Two 8 mm oil tubes run side by side down the back of a steel upright on a forklift attachment, and they must not shake. I need a split clamp for them, two clamps per unit. Make both halves the same piece, so 2,400 a year.

From the upright's flat face, 30 mm wide, the tubes' centres are 7.5 mm out and 14 apart. Midway between them the upright has an M4 thread, 7.5 deep. The truck's carriage slides past 19 mm out from the same face, so nothing may stick out that far, screw head included. From 15 mm above the upper clamp's middle, another bar slides past 14 mm out. The tubes are laid in sideways before their ends are tightened, and the clamp is closed last. Rain, grease and grit are normal there.

Each half is a block of 6061-T6, 28 × 16 × 7 mm, sawn from flat bar. It needs no tooling, and aluminium is softer than the tubes. Both seats and the split face are milled in one set-up, which keeps the seats parallel and 14 mm apart.

The seats are centred 0.5 mm beyond the split face. Two halves therefore leave a 1 mm gap when they touch the tubes, and the screw draws on that gap. An M4 at 2 N m pulls with about 2.5 kN. The pair is 15 mm thick, which leaves 4 mm to the carriage.

The screw passes between the tubes through a 4.3 mm hole, countersunk so that the head lies flush. A 20 mm screw then has 5 mm of thread in the upright. The countersink on the inner half stays empty, the price of having one piece. Chamfers of 0.5 mm at the seats' mouths keep edges off the tubes.

The part in OpenSCAD (millimetres):

```openscad
// Tube clamp half. Two of them grip both tubes and hold them off the upright. Its back lies on z = 0.

$fn = 96;

TUBE_D = 8;
TUBE_PITCH = 14;
// each half, and the gap that the screw draws on
CLAMP_L = 28;
CLAMP_W = 16;
CLAMP_T = 7;
CLAMP_GAP = 1;
CLAMP_HOLE = 4.3;
CLAMP_SINK = 9.4;
CLAMP_LEAD = 0.5;  // at both mouths of each seat, so that no tube bears on an edge

CLAMP_AXIS = CLAMP_T + CLAMP_GAP / 2;
eps = 0.01;

// A tube's seat along y, flared at both mouths.
module seat() {
    r = TUBE_D / 2;
    h = CLAMP_W / 2;
    rotate([90, 0, 0])
        rotate_extrude()
            polygon([
                [0, -h - eps],
                [r + CLAMP_LEAD + eps, -h - eps],
                [r, -h + CLAMP_LEAD],
                [r, h - CLAMP_LEAD],
                [r + CLAMP_LEAD + eps, h + eps],
                [0, h + eps]
            ]);
}

// The screw's hole, with a 90 degree countersink in the back.
module screw_hole() {
    rotate_extrude()
        polygon([
            [0, -eps],
            [CLAMP_SINK / 2 + eps, -eps],
            [CLAMP_HOLE / 2, (CLAMP_SINK - CLAMP_HOLE) / 2],
            [CLAMP_HOLE / 2, CLAMP_T + eps],
            [0, CLAMP_T + eps]
        ]);
}

difference() {
    translate([-CLAMP_L / 2, -CLAMP_W / 2, 0])
        cube([CLAMP_L, CLAMP_W, CLAMP_T]);
    for (side = [-1, 1])
        translate([side * TUBE_PITCH / 2, 0, CLAMP_AXIS])
            seat();
    screw_hole();
}
```
